- Closes the top of a water swivel and keeps its rotating sleeve from lifting off.
- Datum: the fixed spindle's top face, z up.
- Spindle: 18 mm outside, with an M10 × 1 thread 11 mm deep in its end. Water at up to 10 bar stands below the thread.
- Sleeve: turns round the spindle. Its topmost part is a polymer bush flange, 26 mm across, with its face at z −0.4. That 0.4 mm is the sleeve's end play and must remain when the cap is tight.
- The cap is removed with a spanner to renew the seals.
- In full view on the machine; rain, sun and wash water.
- 200 a year.

The cap must stop on the spindle, not on the bush, or tightening it would lock the swivel. Its flat underside therefore seats on the spindle's end face and overhangs it by at least 2 mm all round, which catches the bush flange after 0.4 mm of lift.

It is turned from 22 mm hexagon brass bar, so the spanner flats come with the stock, and nickel plated for weather. The M10 × 1 plug is 9 mm long, 2 mm short of the thread's end. An 8.4 mm relief under the head lets the thread run out and the head sit flat.

The parallel thread and the bare metal seat would leak at 10 bar. Medium anaerobic thread locker, spread all round the plug's thread and cured before the water is turned on, seals it and keeps the turning sleeve from working the cap loose. A spanner still undoes it; each time the seals are renewed, the threads are cleaned and coated afresh.

Water lifts it with 1 MPa × 78.5 mm² = 79 N, or 1.4 MPa in the relief. The top corners are turned off so that they do not catch hands.

The part in build123d (millimetres):

```python
"""Swivel cap."""

from itertools import pairwise
from build123d import *

CUT = Mode.SUBTRACT
EDGE = 0.5
CAP_H = 15
CAP_AF = 22
CAP_EDGE = 0.5
CAP_THREAD, CAP_PLUG, CAP_RELIEF = (10, 1), 9, (8.4, 2)


def patch(plane, across, along, radius=0):
    """A rectangle between two pairs of coordinates."""
    with BuildSketch(plane) as sketch:
        with Locations((sum(across) / 2, sum(along) / 2)):
            Rectangle(abs(across[1] - across[0]), abs(along[1] - along[0]))
        if radius:
            fillet(sketch.vertices(), radius)
    return sketch.sketch


def hexagon(plane, flats):
    with BuildSketch(plane) as sketch:
        RegularPolygon(flats / 2, 6, major_radius=False)
    return sketch.sketch


def shape(plane, points):
    with BuildSketch(plane) as sketch:
        Polygon(*points, align=None)
    return sketch.sketch


def shaft_line(start, steps, edge=EDGE):
    """(radius, z) along a stepped shaft that begins at z = start, its outside corners chamfered."""
    points = []
    for z, (a, b) in zip([start, *(z for _, z in steps)], pairwise([0, *(d / 2 for d, _ in steps), 0])):
        points += [(a, z), (b - edge, z), (b, z + edge)] if b > a else [(a, z - edge), (a - edge, z), (b, z)]
    return points


def shaft(start, *steps, edge=EDGE):
    return shape(Plane.XZ, shaft_line(start, steps, edge))


def groove(d, z, width):
    return patch(Plane.XZ, (d / 2, d / 2 + 6), (z, z + width))


relief, relief_w = CAP_RELIEF
with BuildPart() as cap:
    revolve(shaft(-CAP_PLUG, (CAP_THREAD[0], 3)))
    extrude(hexagon(Plane.XY, CAP_AF), CAP_H)
    revolve(shape(Plane.XZ, [(CAP_AF / 2 - CAP_EDGE + a, CAP_H - b) for a, b in ((0, 0), (3, 0), (3, 3))]), mode=CUT)
    revolve(groove(relief, -relief_w, relief_w), mode=CUT)

result = cap.part
```
